An outdoor cable clamp for 600 V needs its lower half, which must insulate live blades and hold no rain. Take the bolt's axis and the parting plane as datum, with z toward the back (downward in use). Cables up to 27 mm thick lie at x = ±24.5 mm. Four copper blades, 4 x 69 mm, sit at y = ±14.25 and ±19.75, backs peaking at z = 23; behind them goes a steel plate, 62 x 43.5 x 8 mm, its underside peaking at 26.5. Both slope 5° to each side. The 12.7 mm bolt pulls 40 kN and swings 5° along x. From the upper half come a thin wall (outer face x = 42.4, 16 mm long), a skirt (inner face x = -43.6, 15 mm long), two shields 21 mm wide at y = ±7.4 to ±9.6, 20 mm long, and end walls 22 mm long between y = ±30.5 and ±35.5. Yearly need: 20,000.

Glass-filled, flame-retardant nylon insulates and can be moulded with all these pockets in one shot, in a tool that opens along the bolt.

A well of 28 x 20.5 mm takes the two shields, with room to swing as the halves tilt, and its mouth is bevelled to lead them in. Two 2.4 mm webs cross the well and guide the bolt. Their opening is part of a hexagon, 13.3 mm across flats at the land, so the bolt runs in a vee at each side; it spreads by 5° toward the back, so the bolt can swing. A 2.4 mm skirt and a 1.3 mm fin overlap the upper half's side walls.

This half faces up like a tray, so the cable grooves are cored from the back and form no cups. Three slots, which the draft narrows to about 7.2 x 2.2 mm at the floors they pierce, drain the end pockets and the gutter behind the fin.

The blades press into blind slots above a 3.5 mm floor, and eight crush ribs, each biting 0.2 mm, centre and hold the plate.

The part in CadQuery (millimetres):

```python
"""Lower body."""

from math import cos, radians, sin, tan
import cadquery as cq

WIDTH, LENGTH, PEAK = 92, 81, 33.5
SLOPE, RIDGE_R = 5, 34  # the peaked back, which the plates follow; its ridge is curved about the land, where a half rocks
END_R, EDGE_R = 9, 2
FIN_SHOULDER, SKIRT_SHOULDER = 11, 8
DRAFT = 0.75
WALL, SIDE, RIB, CORNER_R = 4, 2.4, 2.4, 1
SKIRT_DROP, FIN_DROP = 15, 16
FIN, PLAY = 1.3, 1.2  # the fin slides inside the skirt of the other half
SKIRT_LEAD, FIN_LEAD = (0.9, 8), (0.5, 3)  # bevels, across and along, that lead the tips past each other and let the halves tilt
SLOT_X, SLOT_TOP = 37, 18.5  # room for that fin, also at full tilt
FIN_LAND, FIN_GROOVE, FIN_ROOT = -9, (-25, 9.3), -1  # each groove: edge of the land, crown, outer end
SKIRT_LAND, SKIRT_GROOVE, SKIRT_ROOT = 6, (22.5, 10.5), 4
FIN_HEEL = -39.5, 1.5  # a bevel leads from the groove to the fin
SKIRT_X = WIDTH / 2 - SIDE
FIN_X = SKIRT_X - PLAY
FOOT = -25  # below the longest wall
GATE_W, GATE_H = 4, 2.4  # pad on the rear face where the gate is cut off
PLATE_L, PLATE_W, PLATE_PROUD = 62, 43.5, 1
PLATE_T = 8
RECESS_L, RECESS_W = 66, 43.5
CRUSH, CRUSH_AT, CRUSH_R, CRUSH_H = 0.2, (20, 15), 1.5, 3.5  # two crush ribs a side centre and hold a plate
CHANNEL_Z = PEAK - 4  # a channel runs from side to side of the lower half
PLATE_RISE = PLATE_T / cos(radians(SLOPE))
RECESS_Z = PEAK + PLATE_PROUD - PLATE_RISE
FLOOR = 3.5  # nylon between plate and blades
CEILING = RECESS_Z - FLOOR
PAIR_Y = 17
BLADE_T, DIVIDER = 4, 1.5  # they stand in pairs, to bear the clamp force, with a wall between
PAIR_W = 2 * BLADE_T + DIVIDER
BLADE_YS = [s * PAIR_Y + k * (BLADE_T + DIVIDER) / 2 for s in (-1, 1) for k in (-1, 1)]
BLADE_L = 69
GRIP, SEAT = 0.08, 6  # interference of a blade, and the depth of slot that grips it
HOLDER, LINER = 3.5, 2  # walls outside and inside a pair of blades
CAGE_Y, WELL_Y = PAIR_Y + PAIR_W / 2 + HOLDER, PAIR_Y - PAIR_W / 2 - LINER
WELL_X = 14  # the shields swing in it as the halves tilt
SADDLE_X, SADDLE_Y = 12, 29.5
GUIDE_D, GUIDE_Y = 13.3, 3.6  # each half guides the bolt at its land, so that the load stays on the bolt's axis
BORE_W = 13.7
LEAD, LEAD_H = (2.5, 0.8), 4  # bevels, along x and y, on the shields; the mouth of the well has only the one along y
DRAIN_L, DRAIN_W = 8, 3


def lean(z):
    return z * tan(radians(DRAFT))


def fall(x):
    return abs(x) * tan(radians(SLOPE))


def tapered(x0, x1, y0, y1, z0=FOOT, z1=PEAK + 2, grows=False):
    """A block that has these sizes at z = 0, and narrows or grows upward by the draft."""

    def size(z):
        more = 2 * lean(z if grows else -z)
        return abs(x1 - x0) + more, abs(y1 - y0) + more

    base = cq.Workplane("XY", origin=((x0 + x1) / 2, (y0 + y1) / 2, z0)).rect(*size(z0))
    if grows:
        return base.workplane(offset=z1 - z0).rect(*size(z1)).loft()
    return base.extrude(z1 - z0, taper=DRAFT)


def gable(peak, left=-WIDTH, right=WIDTH, left_r=0, right_r=0):
    """All that lies under a peaked face and between two drafted sides, drawn along the cables."""
    ridge = RIDGE_R - (PEAK + PLATE_PROUD - peak)
    run = ridge * sin(radians(SLOPE))
    crown = peak - ridge / cos(radians(SLOPE)) + ridge
    prism = (
        cq.Workplane("XZ")
        .moveTo(-WIDTH, FOOT)
        .lineTo(WIDTH, FOOT)
        .lineTo(WIDTH, peak - fall(WIDTH))
        .lineTo(run, peak - fall(run))
        .threePointArc((0, crown), (-run, peak - fall(run)))
        .lineTo(-WIDTH, peak - fall(WIDTH))
        .close()
        .extrude(LENGTH, both=True)
        .intersect(tapered(left, right, -0.6 * LENGTH, 0.6 * LENGTH))
    )
    for side, r in ("<X", left_r), (">X", right_r):
        if r:
            prism = prism.faces(side).edges(">Z").fillet(r)
    return prism


def hull(side=0, wall=0):
    """The outside of a half; with side and wall, the room inside it."""
    solid = (
        tapered(-WIDTH / 2, WIDTH / 2 - side, wall - LENGTH / 2, LENGTH / 2 - wall)
        .intersect(gable(PEAK - wall))
        .faces("<Y or >Y")
        .edges()
        .filter(lambda e: e.Center().z > SLOT_TOP)
        .fillet(END_R - wall)
    )
    if side:
        solid = solid.intersect(gable(PEAK - wall, right=SKIRT_X, right_r=SKIRT_SHOULDER - side))
    else:
        pad = cq.Workplane("XY", origin=(0, LENGTH / 2 + lean(FIN_DROP) - 1, 0)).box(
            GATE_W + 1, 1, GATE_H, centered=(True, False, False)
        )
        solid = solid.faces(">X").edges("not <Z").fillet(EDGE_R).union(pad)
    return solid.intersect(gable(PEAK - wall, left=side - FIN_X, left_r=FIN_SHOULDER - side))


def jaw_gap():
    """All that lies below the land, the two cable grooves, the slot and the bevelled tips of skirt and fin."""
    fin = [(FIN - FIN_X + lean(z), z) for z in (FIN_ROOT, -FIN_DROP)]
    fin += [(out - FIN_X + lean(z), z) for out, z in ((FIN_LEAD[0], -FIN_DROP), (0, FIN_LEAD[1] - FIN_DROP))]
    slot = [(out + SKIRT_X - lean(z), z) for out, z in ((SKIRT_LEAD[0], -SKIRT_DROP), (0, SKIRT_LEAD[1] - SKIRT_DROP), (0, SLOT_TOP))]
    slot += [(SLOT_X + lean(z), z) for z in (SLOT_TOP, SKIRT_ROOT)]
    outline = [FIN_HEEL, *fin, (-WIDTH, fin[-1][1]), (-WIDTH, 2 * FOOT), (WIDTH, 2 * FOOT), (WIDTH, -SKIRT_DROP), *slot]
    return (
        cq.Workplane("XZ")
        .polyline(outline)
        .threePointArc(SKIRT_GROOVE, (SKIRT_LAND, 0))
        .lineTo(FIN_LAND, 0)
        .threePointArc(FIN_GROOVE, FIN_HEEL)
        .close()
        .extrude(LENGTH, both=True)
    )


def coring(x0, x1):
    """The hollows of a half: a pocket at each end, and between them a cage with a slot for each blade and a pocket over the span."""
    seat = CEILING - SEAT
    pocket = (
        tapered(x0, x1, -WELL_Y, WELL_Y)
        .intersect(gable(CEILING))
        .faces("<X or >X or <Y or >Y")
        .edges()
        .filter(lambda e: e.Center().z > FOOT + 1)
        .fillet(CORNER_R)
    )
    # a drafted mouth leads to a straight seat
    length, width = BLADE_L - GRIP, BLADE_T - GRIP
    more = 2 * lean(seat - FOOT)
    slots = (
        cq.Workplane("XY", origin=(0, 0, seat))
        .pushPoints([(0, y) for y in BLADE_YS])
        .rect(length, width)
        .extrude(SEAT)
    )
    for y in BLADE_YS:
        mouth = (
            cq.Workplane("XY", origin=(0, y, FOOT))
            .rect(length + more, width + more)
            .workplane(offset=seat - FOOT)
            .rect(length, width)
            .loft()
        )
        slots = slots.union(mouth)
    slots = slots.intersect(gable(CEILING))
    return (
        hull(SIDE, WALL)
        .cut(tapered(-SLOT_X, SLOT_X, -CAGE_Y, CAGE_Y, grows=True))
        .union(pocket)
        .union(slots)
    )


def recess(length=RECESS_L, floor=RECESS_Z):
    """The seat of a pressure plate, or the channel."""
    return tapered(-length / 2, length / 2, -RECESS_W / 2, RECESS_W / 2, z0=0, grows=True).cut(
        gable(floor, right=WIDTH / 2, right_r=SKIRT_SHOULDER)
    )


def lower_outside():
    outside = hull().cut(recess(2 * WIDTH, CHANNEL_Z)).cut(recess())

    out = CRUSH_R - CRUSH
    rib = cq.Solid.makeCone(CRUSH_R, out, CRUSH_H)
    for x, y in (CRUSH_AT[0], PLATE_W / 2 + out), (PLATE_L / 2 + out, CRUSH_AT[1]):
        ribs = (
            cq.Workplane("XY", origin=(0, 0, RECESS_Z - fall(x + 2 * CRUSH_R)))
            .rarray(2 * x, 2 * y, 2, 2)
            .eachpoint(lambda loc: rib.moved(loc), True)
        )
        outside = outside.union(ribs)

    # grooves and saddles are cored from the back, so that they hold no rain
    holder = jaw_gap().translate((0, 0, HOLDER))
    for s in 1, -1:
        groove = tapered(s * (WELL_X + RIB), s * BLADE_L / 2, -WELL_Y, WELL_Y, z0=0, grows=True)
        outside = outside.cut(groove.cut(holder))
        for x0, x1 in (SIDE + 1 - FIN_X, -SADDLE_X - RIB), (SADDLE_X + RIB, BLADE_L / 2):
            saddle = tapered(x0, x1, s * (CAGE_Y - 0.5), s * (SADDLE_Y - RIB), z0=0, grows=True)
            outside = outside.cut(saddle.cut(holder))

    # the bolt runs in a vee at each side
    corners = 1 / cos(radians(30))
    vee = (
        cq.Workplane("XY")
        .polygon(6, GUIDE_D * corners)
        .workplane(offset=PEAK)
        .polygon(6, (GUIDE_D + 2 * fall(PEAK)) * corners)
        .loft()
        .intersect(tapered(-WELL_X, WELL_X, -BORE_W / 2, BORE_W / 2, z0=0, grows=True))
    )
    return outside.cut(vee)


# the mouth of the well
mouth = (
    cq.Workplane("XY")
    .rect(2 * (WELL_X - CORNER_R), 2 * (WELL_Y + LEAD[1]))
    .workplane(offset=LEAD_H)
    .rect(2 * (WELL_X - CORNER_R), 2 * (WELL_Y - LEAD[1]))
    .loft()
)
# the floor of the channel
channel_floor = tapered(-WIDTH, WIDTH, -CAGE_Y, CAGE_Y, grows=True).cut(
    gable(CHANNEL_Z - FLOOR, right=SKIRT_X, right_r=SKIRT_SHOULDER - SIDE)
)
hollows = coring(-WELL_X, WELL_X).union(mouth).cut(channel_floor)
for s in 1, -1:
    for x0, x1 in (-WIDTH, -SADDLE_X), (SADDLE_X, SLOT_X):  # saddles outside the blades
        hollows = hollows.cut(tapered(x0, x1, s * (PAIR_Y + PAIR_W / 2 + 1), s * SADDLE_Y, grows=True))
    # webs that guide the bolt
    hollows = hollows.cut(tapered(-WELL_X - 1, WELL_X + 1, s * GUIDE_Y - RIB / 2, s * GUIDE_Y + RIB / 2, grows=True))

body = lower_outside().cut(hollows).cut(jaw_gap())
for s in 1, -1:  # drains at the lowest point of each end pocket, and of the gutter behind the fin
    body = body.cut(tapered(-DRAIN_L / 2, DRAIN_L / 2, s * (SADDLE_Y - DRAIN_W), s * SADDLE_Y))
body = body.cut(tapered(-SLOT_X - DRAIN_W, -SLOT_X, -DRAIN_L / 2, DRAIN_L / 2, z0=SLOT_TOP - DRAIN_W))

result = body
```
